This pod stands beside a drone's body, joins a side tube to it and carries a landing skid.

Datum: body axis; x right, y toward the belly, z toward the nose.
- Body radius 68 mm at z 474, 64.8 at z 530, 60.3 at z 582.
- M2.5 threads in the body's skin at z 484, 513 and 540, 51° from x toward y.
- Tube: 18 mm outside, its axis at x 76.5, y 50, coming from the tail and ending at z 483.
- End cap: 28 mm outside, meeting the pod at z 571, with a bore of 24.8 mm, 9 mm deep. Two M2 countersunk screws enter it 5 mm above the joint, 76° and 132° from x, away from the belly.
- Skid: rubber, its 40 x 6 mm base centred at (76.5, 68, 535).
- A hard landing pushes the skid toward -y with 200 N.

Build 100 a year, for outdoor use.

The skid's push passes beside the body, so it tries to roll the pod off its seat. Taken about the seat's outer edge, 200 N puts roughly 50 N on each of the three screws.

The pod is a hollow cone in sintered PA12, 28 mm across at the cap and 24 mm at the tube, which leaves about 2.9 mm round the glued tube's 18.3 mm socket. A 2.4 mm strut joins it to a 2 mm saddle that follows the body.

A thin shell would cave in under the skid. A solid land, 7 mm wide and 42 mm long, gives it a flat seat, and two 3 mm ribs at z 521 and 549 carry the push across the pod and out to the saddle. I estimate 39 MPa there against the nylon's 45, so a drop test has to confirm it.

At the top a 24.4 mm spigot enters the cap, with two M2 inserts for its screws.

CAD program (CadQuery, mm):

```python
"""Right fore pod. The hull's angles count from -y toward +x."""

import math
import cadquery as cq

HULL = [(0, 45.5), (24, 54.5), (45, 60.3), (75, 64.5), (113, 67.2), (150, 69), (195, 70), (380, 70), (430, 69.4), (474, 68),
        (530, 64.8), (582, 60.3), (617, 54.8), (651, 47.8), (686, 39.4), (720, 29.9), (730, 26.4)]  # height, radius
SEAM_GAP = 0.3
WALL = 1.1
SPOT_D = 5.2
FLANGE, SADDLE, BED = 1.6, 2, 0.05  # flanges and saddles that lie on the hull, and the paint or glue under them
CLEAR = {2: 2.4, 2.2: 2.6, 2.5: 2.9, 3: 3.4}  # clearance holes
INSERT = {2: (3, 3), 2.5: (3.5, 4), 3: (4, 4)}  # heat-set inserts: their maker's hole (d + 1), which the knurl melts into; length
GLUE_PLAY = 0.3  # on the diameter, where a piece is bonded into sintered nylon
SKID_L = 40
SKID_T = 6
POD_SKID_Z = 535
POD_LAND = 18
TUBE_X, TUBE_Y = 76.5, 50  # the tube's axis
TUBE_D = 18
TUBE_HIGH = 483
FORE_POD_D = 28
FORE_POD_END_D = 24
FORE_POD_LOW = 465
FORE_POD_HIGH = 571
STRUT_T = 2.4
FORE_STRUT = (479, 562)
POD_RIBS = (521, 549)
POD_RIB_T = 3


def hull_r(z):
    """The hull's radius at a height, on a curve through HULL that never overshoots."""
    rates = [(b[1] - a[1]) / (b[0] - a[0]) for a, b in zip(HULL, HULL[1:])]
    slopes = [rates[0], *(2 * p * q / (p + q) if p * q > 0 else 0 for p, q in zip(rates, rates[1:])), 1.15 * rates[-1]]
    k = max(i for i, row in enumerate(HULL[:-1]) if row[0] <= z)
    (z0, a), (z1, b) = HULL[k], HULL[k + 1]
    t, h = (z - z0) / (z1 - z0), z1 - z0
    return (1 + 2 * t) * (1 - t) ** 2 * a + t * (1 - t) ** 2 * h * slopes[k] + t * t * (3 - 2 * t) * b + t * t * (t - 1) * h * slopes[k + 1]


def hull_slope(z):
    return 50 * (hull_r(z + 0.01) - hull_r(z - 0.01))


def polar(r, degrees):
    return r * math.cos(math.radians(degrees)), r * math.sin(math.radians(degrees))


def on_hull(angle, z):
    """A plane on the skin, its z outward and its y toward the nose."""
    c, s = polar(1, angle)
    return cq.Plane((hull_r(z) * s, -hull_r(z) * c, z), (c, s, 0), (s, -c, -hull_slope(z)))


def cap_screw(angle):
    """A plane on the cap's skin, its z outward."""
    x, y = polar(FORE_POD_D / 2, angle)
    return cq.Plane((TUBE_X + x, TUBE_Y + y, FORE_POD_HIGH + 5), (0, 0, 1), (*polar(1, angle), 0))


AXIS = cq.Plane((TUBE_X, TUBE_Y, 0), (1, 0, 0), (0, 0, 1))
FORE_POD_SCREWS = [on_hull(141, z) for z in (484, 513, 540)]
CAP_SCREWS = [cap_screw(-14 + a) for a in (-90 - 28, -90 + 28)]
FORE_CAP = cq.Plane((TUBE_X, TUBE_Y, FORE_POD_HIGH), (1, 0, 0), (0, 0, 1))


def boss(plane, d, z0, z1):
    """A cylinder from z0 to z1 along the plane's normal."""
    return cq.Workplane(plane).workplane(offset=z0).circle(d / 2).extrude(z1 - z0)


def turned(points):
    """The solid that an outline of (radius, height) gives about the tube's axis."""
    return cq.Workplane("XZ", origin=(TUBE_X, TUBE_Y, 0)).polyline(points).close().revolve(360, (0, 0), (0, 1))


def hull(z0, z1, inset=0.0):
    """The solid hull between two heights, so far under the skin."""
    heights = [z0, *(z for z, r in HULL if z0 + 2 < z < z1 - 2), z1]
    knots = [(cq.Vector(hull_r(z) - inset * math.hypot(1, hull_slope(z)), z), cq.Vector(hull_slope(z), 1).normalized())
             for z in heights]
    outline = cq.Workplane("YZ").moveTo(0, z0).lineTo(knots[0][0].x, z0)
    for (a, way_a), (b, way_b) in zip(knots, knots[1:]):
        third = (b - a).Length / 3
        outline = outline.bezier([a, a + way_a * third, b - way_b * third, b])
    return outline.lineTo(0, z1).close().revolve(360, (0, 0), (0, 1))


def sector(a0, a1, z0, z1):
    """A wedge of the hull's angles."""
    corners = [(0, 0), polar(100, a0 - 90), polar(100, a1 - 90)]
    return cq.Workplane("XY", origin=(0, 0, z0)).polyline(corners).close().extrude(z1 - z0)


def patch(a0, a1, z0, z1, thickness=FLANGE):
    """Stock for a flange on the skin; the hull is cut from it afterwards."""
    return hull(z0 - 1, z1 + 1, -thickness).intersect(sector(a0, a1, z0, z1))


def make_pod():
    """A pod with a socket for the tube at its closed end, on a strut and a saddle."""
    low, high = FORE_POD_LOW, FORE_POD_HIGH - SEAM_GAP
    r0, r1 = FORE_POD_END_D / 2, FORE_POD_D / 2
    z0, z1 = FORE_STRUT
    strut = (
        cq.Workplane(cq.Plane((0, 0, z0), (TUBE_X, TUBE_Y, 0), (0, 0, 1)))
        .center(55, 0)
        .box(math.hypot(TUBE_X, TUBE_Y) - 55, STRUT_T, z1 - z0, centered=(False, True, False))
    )
    shell = (
        turned([(0, low), (r0, low), (r1, high), (0, high)])
        .edges("<Z")
        .fillet(2)
        .union(strut)
        .union(patch(118, 145, z0, z1, SADDLE))
        .cut(hull(z0 - 3, z1 + 3, -BED))
        .cut(turned([(0, low + 2.5), (r0 - WALL, low + 2.5), (r1 - WALL, high + 1), (0, high + 1)]))
        .union(boss(AXIS, FORE_POD_END_D - 1, low + 2, TUBE_HIGH + 1.2))
        .cut(boss(AXIS, TUBE_D + GLUE_PLAY, low - 1, TUBE_HIGH))
        .cut(boss(AXIS, TUBE_D - 3, low, high))
    )
    for screw in FORE_POD_SCREWS:
        shell = shell.cut(boss(screw, CLEAR[2.5], -1, FLANGE + SADDLE)).cut(boss(screw, SPOT_D, FLANGE, FLANGE + SADDLE))
    return shell


def make_supports():
    """A land for the skid, and two ribs that take its load across the pod to the saddle."""
    supports = cq.Workplane("XY", origin=(TUBE_X, TUBE_Y + FORE_POD_END_D / 2, POD_SKID_Z)).box(
        SKID_T + 1, POD_LAND - FORE_POD_END_D / 2, SKID_L + 2, centered=(True, False, True))
    for z in POD_RIBS:
        r = FORE_POD_END_D / 2 + (FORE_POD_D - FORE_POD_END_D) / 2 * (z - FORE_POD_LOW) / (FORE_POD_HIGH - FORE_POD_LOW) - 0.5
        z0, z1 = z - POD_RIB_T / 2, z + POD_RIB_T / 2
        rib = (
            cq.Workplane("XY", origin=(0, 0, z0))
            .polyline([(TUBE_X, TUBE_Y), polar(58, 54), polar(58, 33)])
            .close()
            .extrude(POD_RIB_T)
            .union(boss(AXIS, 2 * r, z0, z1))
            .cut(boss(AXIS, 12, z0 - 1, z1 + 1))
        )
        supports = supports.union(rib)
    return supports.cut(hull(*FORE_STRUT, -SADDLE / 2))


def make_right_fore_pod():
    fore = (
        make_pod()
        .union(make_supports())
        .union(boss(FORE_CAP, FORE_POD_D - 1, -2.5, -SEAM_GAP))
        .union(boss(FORE_CAP, FORE_POD_D - 3.6, -1, 9))  # spigot for the cap
        .cut(boss(FORE_CAP, FORE_POD_D - 6, -3, 10))
    )
    # bosses inside the curved wall, for inserts that begin at this depth
    top = 1.8
    d, length = INSERT[2]
    for screw in CAP_SCREWS:
        fore = fore.union(boss(screw, d + 3, -top - length - 0.8, -top - 0.6))
    for screw in CAP_SCREWS:
        fore = fore.cut(boss(screw, d, -top - length - 1, -top + 0.4))
    return fore


result = make_right_fore_pod()
```
